- Closes the battery hatch in the lid of an outdoor robotic mower and holds the battery down. 20,000 a year.
- Datum: middle of the hatch, top of its collar; x is the long way.
- Collar: opening 176 × 61 mm, wall 3.2 mm.
- Four bosses at (±55, ±41), tops at z = 2.6, each with a 3.4 mm hole 11 mm deep.
- Battery: 154 × 58 mm, edges rounded by 3 mm, top at z = 0. A strap on it reaches z = 12 (x ±50, y −18 to 0), and a socket z = 10 (x 24 to 48, y 2 to 20). Its leads run out over the end at x = 82 and go down there.
- A 4 mm foam frame, squeezed to 2.6 mm, seals on the collar and presses on the battery's long edges. It pushes back with roughly 300 N.
- Free height above the collar: 35 mm.
- Rain can drip on it.

The foam wants a flat face, but strap, socket and leads stand up to 12 mm above it. So I make a 3 mm plate with a dome in the middle. The dome's room is 173 × 44 mm, reaching 15.6 mm above the battery. Its length lets the leads turn down past the battery's end, and its width leaves 7 mm along each long edge of the pack to press on, 4 mm of it flat and the rest the pack's rounding.

The plate is 188 × 73 mm and covers the collar all round. Four ears 16 mm wide reach out to the screws, which lie outside the seal and so can't leak. The plate stops on the bosses, which sets the foam's squeeze whatever the screwdriver does. Pairs of ribs, standing 6 mm above the plate, stiffen the ears where the foam's push reaches the screws.

ASA stands weather. The shape has no undercut, so a plain two-part mould with a flat parting makes it.

The model, in FreeCAD:

```python
"""Battery cover. z = 0 on the lid's bosses; its dome stands over the battery's plug and strap."""

import math
import FreeCAD as App
import Part
from FreeCAD import Vector

WALL = 3
SLOPE = math.tan(math.radians(1))  # usual draft
CLEAR = 4.6
HATCH = (176, 61)
HATCH_SCREW = (55, 41)
DOME, DOME_HIGH = (173, 44), 13  # room in the battery's cover for its plug and strap


def ruled(*wires):
    return Part.makeLoft(list(wires), True, True)


def rounded(size, r, by=0.0, z=0.0):
    """A centred rectangle with corners of radius r, moved inward, at height z."""
    radius = r - by
    x, y = size[0] / 2 - r, size[1] / 2 - r
    edges, ends = [], []
    for i, (cx, cy) in enumerate([(x, y), (-x, y), (-x, -y), (x, -y)]):
        angles = [math.radians(90 * i + turn) for turn in (0, 45, 90)]
        ends.append([Vector(cx + radius * math.cos(a), cy + radius * math.sin(a), z) for a in angles])
    for arc, following in zip(ends, [*ends[1:], ends[0]]):
        edges += [Part.Arc(*arc).toShape(), Part.LineSegment(arc[2], following[0]).toShape()]
    return Part.Wire(edges)


def prism(size, r, z0, z1, by=0.0, slope=SLOPE):
    """A rounded rectangle, moved inward, that narrows with draft from z0 to z1."""
    return ruled(rounded(size, r, by, z0), rounded(size, r, by + slope * abs(z1 - z0), z1))


def rib(a, b, tip, root, t=1.6, slope=SLOPE * 0.6):
    """A straight rib from a to b, t thick at its tip."""
    along = (Vector(*b, 0) - Vector(*a, 0)).normalize()
    across = Vector(-along.y, along.x, 0)
    sections = []
    for z, grow in ((tip, 0), (root, slope * abs(root - tip))):
        p, q, w = Vector(*a, z) - along * grow, Vector(*b, z) + along * grow, across * (t / 2 + grow)
        sections.append(Part.makePolygon([p - w, q - w, q + w, p + w, p - w]))
    return ruled(*sections)


def plate(size, r):
    return Part.Face(rounded(size, r)).extrude(Vector(0, 0, WALL))


(x, y), wide, deep = HATCH_SCREW, HATCH[0] + 12, HATCH[1] + 12
tabs = [plate((16, 2 * y + 12), 5).translated(Vector(side * x, 0, 0)) for side in (1, -1)]
cover = plate((wide, deep), 10).multiFuse(tabs).removeSplitter()
for screw_x in (x, -x):
    for screw_y in (-y, y):
        cover = cover.cut(Part.makeCylinder(CLEAR / 2, WALL + 2, Vector(screw_x, screw_y, -1)))

ribs = [rib((side * x + u, -y), (side * x + u, y), 9, 1, 1.8) for side in (1, -1) for u in (-6, 6)]
cover = cover.multiFuse(ribs).removeSplitter()
cover = cover.fuse(prism(DOME, 3, 1, DOME_HIGH + 2.5, -2.5, 2 * SLOPE)).removeSplitter()
cover = cover.cut(prism(DOME, 3, -1, DOME_HIGH, slope=2 * SLOPE)).removeSplitter()

result = cover
Part.show(result)
```
